Under the front arm hinges of a spraying drone lies a deck that also carries the nose. Sizes in mm from the frame's middle, u forward, v sideways.

- Hinge blocks above: M5 threads at (-17.7, 155.7), (14.4, 199.2), (-39.8, 218.7), (-102.5, 141), and mirrored; the landing legs' flanges below share three of these screws a side.
- Cross beam above: M4 threads at u -83.5, v 0 and ±110.
- Nose shell, screwed from above with M3 at (50, ±80).
- Power converter, hung below with M3 at (-14, ±79).
- Sensor bracket below and posts above share M4 screws at (78, ±20).
- Leads pass at (72, 0) and (-32, 0) in grommets for 16 mm holes.
- Loads: 3.1 kN along v from the arms; a nose of up to 4 kg.
- Wet, outdoors; 300 a year.

One plate can do both jobs: the strip between the hinges takes the arms' force, and a tongue in front carries the nose. I cut it by laser from 3 mm 6061-T6 and anodise it; at 300 a year a press tool has no place.

The tongue runs forward to u 96, 18 mm past the post screws, and narrows to 148 mm there. The narrowest strip is about 95 mm wide, near v 129, where 3.1 kN makes 11 MPa. The inside corner at each arm's root has a 25 mm radius, because the force turns there and changes constantly.

Shell and converter screw into M3 threads in the plate itself, so neither needs nuts; the converter's would lie above the deck, out of reach once the nose is on. The post screws pass through 4.5 mm holes and clamp bracket, deck and post together.

The model, in OpenSCAD:

```openscad
// Front deck.

$fn = 96;

SIDES = [1, -1];
CLEAR_4 = 4.5;
CLEAR_5 = 5.5;
HINGE_Y = 220;
ARM_ANGLE = 53;
PLATE = 3;
BEAM_U = -89;
BEAM_SCREWS = [for (v = [-110, 0, 110]) [BEAM_U + 5.5, v]];
FRONT_NECK_R = 25;
TAB_R = 20;
TAIL_U = -119;
TAIL_V = 132;
RAIL_Y = 150;
RAIL_T = 12;
NOSE_SCREWS = [for (s = SIDES) [50, s * 80]];
POSTS = [for (s = SIDES) [78, s * 20]];
LIDAR_WAY = [72, 0];
WAY_D = 16;
CONVERTER_SCREWS = [for (s = SIDES) [-14, s * 79]];
CONVERTER_WAY = [-32, 0];

function to_frame(p) = [
    p[0] * cos(ARM_ANGLE) - p[1] * sin(ARM_ANGLE),
    HINGE_Y + p[0] * sin(ARM_ANGLE) + p[1] * cos(ARM_ANGLE)
];

function mirrored(half) = concat(
    half,
    [for (i = [len(half) - 1 : -1 : 0]) [half[i][0], -half[i][1], half[i][2]]]
);

HINGE_SCREWS = [[-62, -24.5], [-8, -24], [-25, 31]];
CORNER_SCREWS = concat([for (p = HINGE_SCREWS) to_frame(p)], [[-102.5, 141]]);

function unit(v) = v / norm(v);

// The arc that rounds corner p, between its neighbours a and b.
function corner(a, p, b, r) =
    let (
        u = unit(a - p),
        v = unit(b - p),
        half = acos(u * v) / 2,
        centre = p + unit(u + v) * r / sin(half),
        start = p + u * r / tan(half) - centre,
        from = atan2(start[1], start[0]),
        sweep = (180 - 2 * half) * sign(cross(p - a, b - p)),
        steps = max(2, ceil($fn * abs(sweep) / 360))
    )
    [for (i = [0 : steps])
        centre + r * [cos(from + sweep * i / steps), sin(from + sweep * i / steps)]];

// A polygon; the third number rounds that corner.
module outline(points) {
    n = len(points);
    xy = [for (p = points) [p[0], p[1]]];
    polygon([
        for (i = [0 : n - 1])
            each corner(xy[(i + n - 1) % n], xy[i], xy[(i + 1) % n], points[i][2])
    ]);
}

module holes(d, points) {
    for (p = points)
        translate(p) circle(d = d);
}

// The deck's outline, with the holes for the hinge and beam screws.
module plate(front_edge, neck_r, back_edge) {
    over_hinge = [
        for (p = [[-70, -30, neck_r], [-1, -30, 3], [-1, 14, 3],
                  [-14, 26, 6], [-14, 38, 3], [-31, 38, 5]])
            concat(to_frame(p), [p[2]])
    ];
    difference() {
        outline(mirrored(concat(front_edge, over_hinge, back_edge)));
        holes(CLEAR_5, [for (s = SIDES, p = CORNER_SCREWS) [p[0], s * p[1]]]);
        holes(CLEAR_4, BEAM_SCREWS);
    }
}

PLATE_BACK = [
    [-80, RAIL_Y + RAIL_T, 10],
    [TAIL_U, RAIL_Y + RAIL_T, 4],
    [TAIL_U, TAIL_V, 3],
    [BEAM_U, TAIL_V, TAB_R]
];

linear_extrude(height = PLATE)
    difference() {
        plate([[96, 74, 8], [-4, 129, 8]], FRONT_NECK_R, PLATE_BACK);
        holes(CLEAR_4, POSTS);
        holes(3, concat(NOSE_SCREWS, CONVERTER_SCREWS));
        holes(WAY_D, [LIDAR_WAY, CONVERTER_WAY]);
    }
```
